- Main shell of a small robot's head, carried at the end of its arm, where each gram costs motor torque.
- Datum: barrel axis along x, front at -x; x = 0 above the pitch axis, which lies 27 mm below.
- Front bezel and rear cap: Ø35 plugs, outside Ø38 at the joints, ends at x = -34.4 and 20.6. Two countersunk side screws each, at x = -31.2 and 17.6.
- Camera housing below: 22 mm wide, top 19.4 mm and bottom 37.4 mm under the axis, x = -19.4 to 22, open on its +y side. Leads pass up from it. Three countersunk screws hold it from that side: at x = -16, 24 and 33.9 mm under the axis, and at x = 18.8, 33.9 mm under it. A fourth screw comes up from inside it at x = -14.5, y = -7.4.
- On its -y side a Ø20.6 boss on the pitch axis must stay clear.
- Speaker Ø20 x 4 mm firing up, rim 14.3 mm above the axis at x = -7.
- Circuit board 32 x 1 mm, underside 5.5 mm below the axis, slid in from the rear to x = -27.5. Its microphone faces -y at x = -12.
- Two antennas, one a side, seats 23 mm from the axis.
- Loads: 3.5 N sideways, 6 N from above.
- 200 a year.

A tube is the lightest shell that takes a round face in front and a board from behind. At Ø38 with a 1.3 mm wall and 55 mm long, it weighs about π x 36.7 x 1.3 x 55 mm³ x 1.05 g/cm³ = 9 g in ABS. It is printed standing on its front end, with support under what starts in the air: the board's rails, 7 mm up, the saddle and its side wall, 15 mm up, the antenna roots and the speaker's ring.

A saddle blends the tube into the camera housing, and one wall of it runs down to close that housing's open side. The hatch between them passes the leads.

Inside, a ring under the top seats the speaker below five slots. Two short rails guide the board's front end, so it needs no screws there. Three slanted slots open the side in front of the microphone.

A shallow Ø24 scoop keeps the saddle off the boss on the pitch axis, with a wall behind it so that the shell stays shut. The antennas stand on Ø9 roots with a 2 mm blend where they meet the tube.

The model, in FreeCAD:

```python
"""Head barrel. The origin lies on the pitch axis, 27 mm under the barrel's axis; z is up. The pod is the camera housing."""

import math
import FreeCAD as App
import Part
from FreeCAD import Vector


class Screw:
    def __init__(self, d, length, head_d, head_h, hole, pilot):
        self.d, self.length = d, length
        self.head_d, self.head_h = head_d, head_h
        self.hole, self.pilot = hole, pilot


HEAD_Z = 27
GAP = 0.4  # free height over the board in its rails
SLIP = 0.2  # a side, where pieces push together
LEAD = 0.4  # lead-in chamfers
WALL = 1.6
THIN = 1.3
SMALL_SCREW = Screw(1.7, 6, 3.2, 1.4, 2, 1.4)  # pan head, self-tapping
SHELL_SCREW = Screw(1.7, 6, 3.4, 0.85, 2, 1.4)  # countersunk, self-tapping
BOARD_PLAY = 0.3
BARREL_D, BARREL_FRONT, HEAD_REAR = 38, -34.4, 22
BARREL_BORE = BARREL_D - 2 * THIN
BEZEL_SCREW_X, REAR_SCREW_X = -31.2, 17.6
REAR_T = 1.4
GRILLE_X, GRILLE_D, GRILLE_SLOTS, GRILLE_PITCH, GRILLE_W = -7, 18, 5, 3.6, 1.6
VENT_X, VENT_ANGLE, VENT_SLOTS, VENT_PITCH, VENT_W, VENT_SLANT = -11.7, 16.5, (3, 6.6, 3), 2.2, 1.2, 50
ROOT_X = 1.5
ROOT_D = 9
ROOT_SPLIT = 23
ROOT_SEAT = 25
ROOT_BLEND = 2
POD_W, POD_FRONT, POD_TOP, POD_BOTTOM, POD_R = 22, -19.4, 7.6, -10.4, 0.8
SADDLE_BLEND = 1.5
POD_BEVEL = 3.1
SCOOP_D = 24
SCOOP_X = 2.5
SCOOP_Z = 1.3
SCOOP_FLOOR = POD_W / 2 - LEAD
POD_SCREWS_AT = ((-16, -6.9), (-16, 3), (18.8, -6.9))
SADDLE_SCREW_AT, SADDLE_LUG = (-14.5, -7.4), 2.6  # up from the pod, on the -y side
HATCH_FRONT, HATCH_STEP, HATCH_REAR, HATCH_NECK, HATCH_W = -17, -11.5, 10, 9.2, 14  # from the pod into the barrel
SPEAKER_D = 20
SPEAKER_OPEN = 16.8
SPEAKER_Z, SPEAKER_SEAT = 14.3, 0.7  # above the barrel's axis
BOARD_Z, BOARD_T = HEAD_Z - 5.5, 1  # controller
BOARD_FRONT = -27.5
BOARD_W = 32
RAIL_L = 8
RAIL_GRIP = 1.2
X, Y, Z = Vector(1, 0, 0), Vector(0, 1, 0), Vector(0, 0, 1)


def rod(d, z0, z1):
    return Part.makeCylinder(d / 2, abs(z1 - z0), Vector(0, 0, min(z0, z1)))


def cone(d0, d1, z0, z1):
    return Part.makeCone(d0 / 2, d1 / 2, abs(z1 - z0), Vector(0, 0, z0), Vector(0, 0, z1 - z0))


def bar(xs, ys, zs):
    return Part.makeBox(xs[1] - xs[0], ys[1] - ys[0], zs[1] - zs[0], Vector(xs[0], ys[0], zs[0]))


def across(width, middle=0):
    return middle - width / 2, middle + width / 2


def lead_in(d, mouth, floor):
    return cone(d + 2 * LEAD, d, mouth, mouth + math.copysign(LEAD, floor - mouth))


def bore(d, mouth, floor):
    """A round seat with a lead-in at its mouth."""
    return rod(d, mouth, floor).fuse(lead_in(d, mouth, floor))


def spigot(d, root, end):
    """A round pilot with a lead-in at its end."""
    bevel = end - math.copysign(LEAD, end - root)
    return rod(d, root, bevel).fuse(cone(d, d - 2 * LEAD, bevel, end))


def countersink(through):
    head = cone(SHELL_SCREW.head_d + SLIP, SHELL_SCREW.d, 0, -SHELL_SCREW.head_h - SLIP / 2)
    return rod(SHELL_SCREW.hole, 0, -through).fuse(head)


def pilot_hole(screw):
    return rod(screw.pilot, 0, -screw.length - 0.6)


def slot(length, width, y):
    """A slot along x, with its middle at y."""
    a, r = (length - width) / 2, width / 2
    return Part.Face(Part.Wire([
        Part.LineSegment(Vector(-a, y - r, 0), Vector(a, y - r, 0)).toShape(),
        Part.Arc(Vector(a, y - r, 0), Vector(a + r, y, 0), Vector(a, y + r, 0)).toShape(),
        Part.LineSegment(Vector(a, y + r, 0), Vector(-a, y + r, 0)).toShape(),
        Part.Arc(Vector(-a, y + r, 0), Vector(-a - r, y, 0), Vector(-a, y - r, 0)).toShape(),
    ]))


def place(shape, placement):
    return shape.transformed(placement.toMatrix())


def sideways(x, z, out, turn):
    """A seat at a distance from the middle plane, its z pointing outward."""
    return App.Placement(Vector(x, 0, z), App.Rotation(X, turn)) * App.Placement(Vector(0, 0, out), App.Rotation())


RIGHT, LEFT = 90, -90  # z toward -y, z toward +y
BARREL = App.Placement(Vector(0, 0, HEAD_Z), App.Rotation(Y, 90))  # z along the barrel, to the rear
TUBE_SEATS = [sideways(x, HEAD_Z, BARREL_D / 2, turn) for x in (BEZEL_SCREW_X, REAR_SCREW_X) for turn in (RIGHT, LEFT)]
POD_SEATS = [sideways(x, z, POD_W / 2, LEFT) for x, z in POD_SCREWS_AT]
SADDLE_SEAT = App.Placement(Vector(*SADDLE_SCREW_AT, POD_TOP - SADDLE_LUG), App.Rotation(X, 180))
ROOTS = [sideways(ROOT_X, HEAD_Z, 0, turn) for turn in (RIGHT, LEFT)]
ROOT_SEATS = [sideways(ROOT_X, HEAD_Z, ROOT_SEAT, turn) for turn in (RIGHT, LEFT)]
SPEAKER = Vector(GRILLE_X, 0, HEAD_Z + SPEAKER_Z)
SCOOP = sideways(SCOOP_X, SCOOP_Z, 0, RIGHT)


def pod_side(y):
    """The pod seen from the side."""
    points = [
        (POD_FRONT, POD_BOTTOM),
        (HEAD_REAR, POD_BOTTOM),
        (HEAD_REAR, POD_TOP - POD_BEVEL),
        (HEAD_REAR - POD_BEVEL, POD_TOP),
        (POD_FRONT, POD_TOP),
        (POD_FRONT, POD_BOTTOM),
    ]
    return Part.Face(Part.makePolygon([Vector(x, y, z) for x, z in points]))


rear = HEAD_REAR - REAR_T
barrel = place(rod(BARREL_D, BARREL_FRONT, rear), BARREL)
barrel = barrel.fuse([place(rod(ROOT_D, 0, ROOT_SPLIT), root) for root in ROOTS]).removeSplitter()
barrel = barrel.makeFillet(ROOT_BLEND, [e for e in barrel.Edges if isinstance(e.Curve, Part.BSplineCurve)])

# the saddle, blended into the barrel, and its front
barrel = barrel.fuse(bar((POD_FRONT + POD_R, HEAD_REAR - POD_BEVEL), across(POD_W), (POD_TOP, HEAD_Z))).removeSplitter()
blend_z = HEAD_Z - math.sqrt((BARREL_D / 2) ** 2 - (POD_W / 2) ** 2)
blend_edges = [
    e for e in barrel.Edges
    if abs(abs(e.CenterOfMass.y) - POD_W / 2) < 0.01 and abs(e.CenterOfMass.z - blend_z) < 0.01
]
barrel = barrel.makeFillet(SADDLE_BLEND, blend_edges)
saddle = bar((POD_FRONT, 0), across(POD_W), (POD_TOP, HEAD_Z))
corner = [e for e in saddle.Edges if e.CenterOfMass.x < POD_FRONT + 0.01 and e.CenterOfMass.y < -POD_W / 2 + 0.01]
saddle = saddle.makeFillet(POD_R, corner)
pod_wall = pod_side(POD_W / 2).extrude(Vector(0, -THIN, 0))  # the pod's +y wall
barrel = barrel.fuse([saddle, pod_wall]).removeSplitter()

barrel = barrel.cut(place(bore(BARREL_BORE, BARREL_FRONT, rear), BARREL))
barrel = barrel.cut(place(lead_in(BARREL_BORE, rear, 0), BARREL))

# seat of the speaker, rails of the board and the wall behind the scoop
speaker_seat = bar(across(SPEAKER_D + 2 * WALL, GRILLE_X), across(BARREL_D), (HEAD_Z + SPEAKER_Z - SPEAKER_SEAT, HEAD_Z + BARREL_D))
speaker_seat = speaker_seat.cut(bore(SPEAKER_D + 2 * SLIP, -SPEAKER_SEAT, 0).translated(SPEAKER))
speaker_seat = speaker_seat.cut(rod(SPEAKER_OPEN, 0, BARREL_D).translated(SPEAKER))
rails = (BOARD_FRONT, BOARD_FRONT + RAIL_L)
board_rails = bar(rails, across(BARREL_D), (BOARD_Z - THIN, BOARD_Z + BOARD_T + GAP + THIN))
board_rails = board_rails.cut(bar(rails, across(BOARD_W - 2 * RAIL_GRIP), (0, HEAD_Z)))
board_rails = board_rails.cut(bar(rails, across(BOARD_W + 2 * BOARD_PLAY), (BOARD_Z, BOARD_Z + BOARD_T + GAP)))
scoop_wall = place(spigot(SCOOP_D + 2 * THIN, BARREL_D, SCOOP_FLOOR - THIN), SCOOP)
room = place(rod(BARREL_D - WALL, BARREL_FRONT, rear), BARREL)
barrel = barrel.fuse([piece.common(room) for piece in (speaker_seat, board_rails, scoop_wall)]).removeSplitter()

grille = rod(GRILLE_D, 0, BARREL_D / 2).translated(SPEAKER)
for k in range(GRILLE_SLOTS):
    x = GRILLE_X + (k - (GRILLE_SLOTS - 1) / 2) * GRILLE_PITCH
    barrel = barrel.cut(grille.common(bar(across(GRILLE_W, x), across(BARREL_D), (HEAD_Z, HEAD_Z + BARREL_D))))

# microphone
vent = App.Placement(Vector(VENT_X, 0, HEAD_Z), App.Rotation(X, VENT_ANGLE + RIGHT) * App.Rotation(Z, VENT_SLANT))
for k, length in enumerate(VENT_SLOTS, -1):
    barrel = barrel.cut(place(slot(length, VENT_W, k * VENT_PITCH).extrude(Vector(0, 0, BARREL_D)), vent))

barrel = barrel.cut(place(rod(SCOOP_D, SCOOP_FLOOR, BARREL_D), SCOOP))  # scoop over the pod's boss
for front, back, width in ((HATCH_FRONT, HATCH_STEP, HATCH_NECK), (HATCH_STEP, HATCH_REAR, HATCH_W)):
    barrel = barrel.cut(bar((front, back), across(width), (POD_TOP, HEAD_Z - BARREL_D / 4)))
for seat in TUBE_SEATS + POD_SEATS:
    barrel = barrel.cut(place(countersink(WALL + LEAD), seat))
for seat in ROOT_SEATS + [SADDLE_SEAT]:
    barrel = barrel.cut(place(pilot_hole(SMALL_SCREW), seat))

result = barrel
Part.show(result)
```
